- Centres a circuit board, and the magnetic read head on it, on a tube that turns through the board's middle in a robot joint.
- Datum: the board's top face. The board is 1.6 mm thick with a 19.46 mm hole.
- Tube: aluminium, 17.46 mm outside, turning at up to 30 rpm.
- Above: a magnet ring turns with the tube, its underside 2.4 mm over the datum. The read head begins 11.5 mm from the axis.
- Below: a hub on the motor's shaft spins 1.5 mm under the board.
- The guide must stay in the board without screws or glue. It is fitted before the board is clamped down.
- Load: only the board's sideways correction. Dry, enclosed, no lubricant.
- Yearly need: 450.

The guide rubs on a turning aluminium tube without grease, so it is acetal, turned from bar.

Its shank is 19.55 mm, 0.09 mm over the board's hole, and holds by that press. Pressing also narrows the bore. It is therefore turned to 17.71 mm, 0.25 mm over the tube, and keeps about 0.15 mm once fitted. The wall between is 0.92 mm.

A brim of 20.66 mm stops the guide on the board's top and stays more than 1 mm clear of the read head. It ends 2.3 mm up, just 0.1 mm under the magnet ring.

The shank passes the board by 0.4 mm, which leaves 1.1 mm to the spinning hub. Its lower edges are chamfered 0.3 mm, to enter the board and to take the tube.

The part in CadQuery (millimetres):

```python
"""Large tube guide."""

import cadquery as cq

TUBE = 17.462
BOARD_T = 1.6
TRACK_Z = 2.4


def tube_guide(tube):
    """Pressed into the board, z = 0 on its top: it centres board and read head on the wire tube, before the upper posts clamp the board. The press narrows its bore."""
    bore, shank, brim, low, high = tube + 0.25, tube + 2.09, tube + 3.2, -BOARD_T - 0.4, TRACK_Z - 0.1
    chamfer = 0.3
    profile = [
        (bore / 2, low + chamfer),
        (bore / 2 + chamfer, low),
        (shank / 2 - chamfer, low),
        (shank / 2, low + chamfer),
        (shank / 2, 0),
        (brim / 2, 0),
        (brim / 2, high),
        (bore / 2, high),
    ]
    return cq.Workplane("XZ").polyline(profile).close().revolve(360, (0, 0), (0, 1))


result = tube_guide(TUBE)
```
